A breaker's closing springs push up against a rocking cross-piece, the trunnion. One end of it turns in the mechanism's frame; the other needs a support of its own, hung from the beam above. Distances are from the trunnion's axis.
- Trunnion journal: 13.9 mm across, reaching 3.9 mm past the support's inner face. It rocks 10° each way and pushes up with about 800 N.
- Beam: flat underside 28 mm above the axis. It has two 6.6 mm holes, 29.5 and 53.5 mm behind the axis and 15 mm inboard of the support's inner face. Screws are driven from above.
- The beam starts 12.5 mm behind the axis, so the journal hangs in front of it.
- A 25 mm shaft runs across, 50.5 mm behind the axis and 13 mm below it.
- The front cover's side wall stands 4.8 mm outboard of the inner face.
- Indoor use, 10,000 operations, 1,500 pieces a year.

The load sits in front of the beam that must carry it, so this is a bracket with an overhanging nose. It is laser-cut from 4 mm S235 and bent once. That thickness leaves 0.8 mm to the cover's wall.

The foot is 46 mm wide and starts 18.5 mm behind the trunnion's axis. Its front edge therefore presses on the beam with up to 800 x 53.5 / 35 = 1220 N, and the rear screw holds the other 420 N. The trunnion's eye bears 800 / (13.9 x 3.9) = 15 MPa.

Behind the nose the lower edge climbs to 6 mm above the trunnion's axis, which clears the 25 mm shaft by 6.5 mm. The 14 mm eye is reamed after bending, because its height under the beam would otherwise carry the bend's scatter. The foot's two 8.7 mm holes, drilled at the same stage, take clinch nuts for screws from above. The piece is zinc-plated.

The model, in OpenSCAD:

```openscad
// Spring cheek. y runs back and z up from the breaker's own origin, not from the trunnion's axis, which lies at TRUNNION.
// The beam's underside is z = UPPER_WEB, and the cheek's inner face is x = FRAME_T.

$fn = 96;

CLINCH_HOLE = 8.7;
UPPER_WEB = 284;
FRAME_T = 4;
FOOT_L = 28;
FOOT_SCREW_Y = [27, 51];
FOOT_SCREW_X = 19;
TRUNNION = [-2.5, 256];
TRUNNION_HOLE = 14;
FOOT_Y = [16, 62];
eps = 0.01;

function unit(v) = v / norm(v);
function xy(c) = [c[0], c[1]];

// The arc of radius r that rounds corner p between its neighbours a and b.
function arc(a, p, b, r) =
    let (
        u = unit(a - p),
        v = unit(b - p),
        half = acos(u * v) / 2,
        centre = p + unit(u + v) * r / sin(half),
        from = p + u * r / tan(half) - centre,
        start = atan2(from[1], from[0]),
        sweep = sign(cross(p - a, b - p)) * (180 - 2 * half),
        steps = ceil($fn * abs(sweep) / 360)
    )
    [for (i = [0 : steps]) centre + r * [cos(start + sweep * i / steps), sin(start + sweep * i / steps)]];

// A polygon; a corner's third figure is its radius.
module outline(corners) {
    n = len(corners);
    polygon([
        for (i = [0 : n - 1])
            let (c = corners[i])
            each len(c) > 2
                ? arc(xy(corners[(i + n - 1) % n]), xy(c), xy(corners[(i + 1) % n]), c[2])
                : [c]
    ]);
}

// An upright plate from x = 0, drawn in (y, z).
module web() {
    rotate([90, 0, 90])
        linear_extrude(FRAME_T)
            difference() {
                outline([
                    [-18, UPPER_WEB - 10, 4],
                    [-18, 238, 10],
                    [14, 238, 10],
                    [36, 262, 6],
                    [62, 262, 3],
                    [62, UPPER_WEB - 10]
                ]);
                translate(TRUNNION) circle(d = TRUNNION_HOLE);
            }
}

// A foot for clinch nuts bent toward +x, with an inner radius of one thickness.
module foot() {
    difference() {
        translate([0, FOOT_Y[1], 0])
            rotate([90, 0, 0])
                linear_extrude(FOOT_Y[1] - FOOT_Y[0])
                    outline([
                        [0, UPPER_WEB - 12],
                        [FRAME_T, UPPER_WEB - 12],
                        [FRAME_T, UPPER_WEB - FRAME_T, FRAME_T],
                        [FOOT_L, UPPER_WEB - FRAME_T],
                        [FOOT_L, UPPER_WEB],
                        [0, UPPER_WEB, 2 * FRAME_T]
                    ]);
        for (y = FOOT_SCREW_Y)
            translate([FOOT_SCREW_X, y, UPPER_WEB - FRAME_T - eps])
                cylinder(d = CLINCH_HOLE, h = FRAME_T + 2 * eps);
    }
}

union() {
    web();
    foot();
}
```
